A fuse link is bolted in front of a pole's switching contacts. This conductor joins one end of the link to them and carries 125 A. Datum: rotor axis and pole's middle; x forward, y up, z to the left from the front.

- Fuse tags are 19 mm wide and lie on a face at x = 42. Their bolts are M8 at y = -47 or M5 at y = -36.5. There is room for a nut behind the M8 only.
- Two contact blades, 10 mm wide, grip a 3 mm thickness centred on z = 6.8. They point 33 degrees below x and end at radius 25.5. The rotor needs radius 18.3.
- A wall at x = 34.5 to 36.5 has a slot from y = -28.2 to -15.8 and from z = 0 to 8.35.
- Ribs in the housing stand 22.2 mm apart beside the seat, and 19.6 mm apart just in front of it. The end wall is at y = -55.5.
- At most 3.5 A/mm2, except at the contact tip.
- Quantity: 80,000 a year.

Fuse sizes A2, A3 and A4 must fit one seat, and the current must then turn through a right angle to reach the blades. I stamp and fold the strap from 3 mm copper in one piece and silver plate it for its contacts.

- **Seat:** it is 22 mm wide. The tag drops between the front ribs, and 1.2 mm of strap on each side stays behind them, so the strap can't come forward when the fuse is out.
- **Bolts:** the M8 gets a clear 8.4 mm hole. The M5 has no room for a nut, so its hole is tapped; 3 mm of copper gives nearly four turns. The two holes leave 3.8 mm of metal between them.
- **Bar:** 12 x 3 mm fills the height of the slot in the wall, but for 0.2 mm at each edge, and runs at 125 / 36 = 3.5 A/mm2. Beside it the slot stays open from z = 0 to 5.3. The knife's lower corner is at x = 30, y = -28, so the bar is 12.1 mm wide where it turns towards the blades, and runs there at 125 / 36.3 = 3.4 A/mm2. With the corner at x = 32 it would be only 11.5 mm wide and run at 3.6 A/mm2, just over the limit.
- **Knife:** it narrows to 8 mm under the blades, 5.2 A/mm2 over a few millimetres.
- **Fold:** the inside radius is one thickness, 3 mm.

CAD program (build123d, mm):

```python
"""Fuse strap."""

from functools import cache
from math import cos, radians, sin
from build123d import *

PLAY = 0.2
BAR_T = 3
BAR_R = 3
LUG_HOLE = 8.4
KNIFE = 6.8
KNIFE_TIP = 19
STRAP_AT = -33
KNIFE_OUT = KNIFE + BAR_T / 2
FOLD_START = KNIFE_OUT - BAR_T - BAR_R
SEAT_X, SEAT_W, STRAP_FOLD = 42, 22, (-28, -16)
FUSE_A4, FUSE_A2 = 94, 73       # BS 88 fixing centres: M8 for A4, M5 for A2 and A3
TAG_END = 55


def polar(r, angle, aside=0):
    """The point r along a ray and aside to its left."""
    return r * cos(radians(angle)) - aside * sin(radians(angle)), r * sin(radians(angle)) + aside * cos(radians(angle))


def outline(points, mode=Mode.ADD):
    """Sketches a face through corners (x, y) or (x, y, radius)."""
    face = Face(Wire.make_polygon([p[:2] for p in points]))
    for x, y, r in (p for p in points if len(p) == 3):
        face = face.fillet_2d(r, face.vertices().sort_by_distance((x, y))[:1])
    add(face, mode=mode)


@cache
def quarter_bend(radius, thick, width):
    """A bend about the Y axis, from below the origin round to +X."""
    with BuildPart() as p:
        with BuildSketch(Plane.XZ):
            Circle(radius + thick)
            Circle(radius, mode=Mode.SUBTRACT)
            Rectangle(20, 20, align=(Align.MIN, Align.MAX), mode=Mode.INTERSECT)
        extrude(amount=-width)
    return p.part


SEAT = [(FOLD_START, STRAP_FOLD[1]), (-SEAT_W / 2, STRAP_FOLD[1], 3), (-SEAT_W / 2, PLAY - TAG_END, 2), (SEAT_W / 2, PLAY - TAG_END, 2), (SEAT_W / 2, -31, 2),
        (FOLD_START, -31, 1.2), (FOLD_START, STRAP_FOLD[0])]
STRAP_TIP = [(*polar(KNIFE_TIP + out, STRAP_AT, aside), 2.5) for out, aside in ((11, -6), (6.5, -4), (0.4, -4), (0.4, 4), (6.5, 4), (11, 6))]
STRAP_KNIFE = [(6, STRAP_FOLD[0]), (12, STRAP_FOLD[0], 3), *((SEAT_X - x, y, r) for x, y, r in STRAP_TIP), (7.5, STRAP_FOLD[1], 2), (6, STRAP_FOLD[1])]


@cache
def make_strap():
    """Seat for a BS 88 offset tag, folded into the knife that the blades grip.
    X here is the brief's z, Y is its y, and Z runs back from the tag's face: Z = 42 - x"""
    with BuildPart() as p:
        with BuildSketch():
            outline(SEAT)
            with Locations((0, -FUSE_A4 / 2)):
                Circle(LUG_HOLE / 2, mode=Mode.SUBTRACT)
            with Locations((0, -FUSE_A2 / 2)):  # tapped M5
                Circle(2.5, mode=Mode.SUBTRACT)
        extrude(amount=BAR_T)
        with Locations((FOLD_START, STRAP_FOLD[0], BAR_T + BAR_R)):
            add(quarter_bend(BAR_R, BAR_T, STRAP_FOLD[1] - STRAP_FOLD[0]))
        with BuildSketch(Plane((KNIFE_OUT, 0, 0), (0, 0, 1), (-1, 0, 0))):
            outline(STRAP_KNIFE)
        extrude(amount=BAR_T)
    return p.part


result = make_strap()
```
